Cables to the motor drivers on our machine's rear cover need something to be tied to. Design the support that bridges the middle and right drivers.

Measure from the cover's inside face, x from the middle driver's centre, heights from the line of the fixing screws. These are M4, come through the cover from outside, and sit at x −56.5 and 162.5. Drivers at x −112.5, 0 and 112.5 stand on heat sinks 82 mm wide and reach 76 mm off the cover. Their plugs leave a band free from 18 mm below the screw line to 18 mm above it. The case's flange starts at x 177.5.

Three supply pairs are tied along the lower side at x −32, 18 and 92. Signal cables are tied along the upper side at x −12 and 92. It carries cables only. 500 a year.

The free band between the plugs sets the height: a strap 28 mm high keeps 4 mm from the plugs above and below, so each can be drawn with the rail in place.

It is 2 mm galvanised DX51D, laser cut and bent to a bridge. The strap's back runs 80.5 mm off the cover, 4.5 mm clear of the drivers. Both feet point left. On the left, the foot lies in the gap between two heat sinks; on the right, it turns inwards because the case's flange begins 2.5 mm beyond the leg. Each foot has an M4 clinch nut, as the screws come from outside.

Five slots of 7 × 3 mm sit 5 mm inside the edges, three low and two high. A tie goes through the slot and round the edge, so supply and signal cables stay apart.

CAD program (CadQuery, mm):

```python
"""Loom rail. Bridges the drivers. Supply pairs are tied along its lower edge, signal cables along its upper one.
The cover's inside face is at y = REAR_Y (348.5), and the drivers stand from it towards smaller y; x is from the middle driver's centre, z from the screw line."""

import cadquery as cq

CLINCH = {3: (4.2, 6.3, 1.5), 4: (5.4, 7.9, 2), 5: (6.4, 8.7, 2), 6: (8.7, 11, 4)}  # hole, body, height
CASE_D = 350
SHEET = 1.5
REAR_Y = CASE_D - SHEET
LOOM_T, LOOM_H, LOOM_Y, LOOM_ENDS, LOOM_FOOT, LOOM_SCREW_INSET = 2, 28, 266, (-46, 175), 20, 12.5  # the rail before the drivers
LOOM_HEELS = (LOOM_ENDS[0] + LOOM_T, LOOM_ENDS[1])
LOOM_SCREWS = [(x - LOOM_SCREW_INSET, 0) for x in LOOM_HEELS]
LOOM_SLOT, LOOM_BAR = (7, 3), 5
LOOM_TIES = {"lower tie 1": (-32, -1), "lower tie 2": (18, -1), "lower tie 3": (92, -1), "upper tie 1": (-12, 1), "upper tie 2": (92, 1)}  # x and edge


def fillet_corners(body, corners, radius):
    """Rounds the upright edges that stand on the corners (x, y)."""
    return (
        body.edges("|Z")
        .filter(lambda e: any(abs(e.Center().x - x) < 1e-3 and abs(e.Center().y - y) < 1e-3 for x, y in corners))
        .fillet(radius)
    )


(left, right), (left_toe, right_toe), sole = LOOM_ENDS, [x - LOOM_FOOT for x in LOOM_HEELS], REAR_Y - LOOM_T

# the two faces of the folded strap
near = [(left_toe, sole), (left, sole), (left, LOOM_Y), (right, LOOM_Y), (right, REAR_Y), (right_toe, REAR_Y)]
far = [
    (right_toe, sole),
    (right - LOOM_T, sole),
    (right - LOOM_T, LOOM_Y + LOOM_T),
    (left + LOOM_T, LOOM_Y + LOOM_T),
    (left + LOOM_T, REAR_Y),
    (left_toe, REAR_Y),
]
part = cq.Workplane("XY").polyline(near + far).close().extrude(LOOM_H / 2, both=True)
part = fillet_corners(part, near[1:2] + far[1:4], LOOM_T)  # inside the bends
part = fillet_corners(part, near[2:5] + far[4:5], 2 * LOOM_T)  # outside the bends

slots = (
    cq.Workplane("XZ", origin=(0, LOOM_Y, 0))
    .pushPoints([(x, edge * ((LOOM_H - LOOM_SLOT[1]) / 2 - LOOM_BAR)) for x, edge in LOOM_TIES.values()])
    .slot2D(*LOOM_SLOT)
    .extrude(-LOOM_T)
)
holes = (
    cq.Workplane("XZ", origin=(0, sole, 0))
    .pushPoints(LOOM_SCREWS)
    .circle(CLINCH[4][0] / 2)
    .extrude(-LOOM_T)
)

result = part.cut(slots).cut(holes)
```
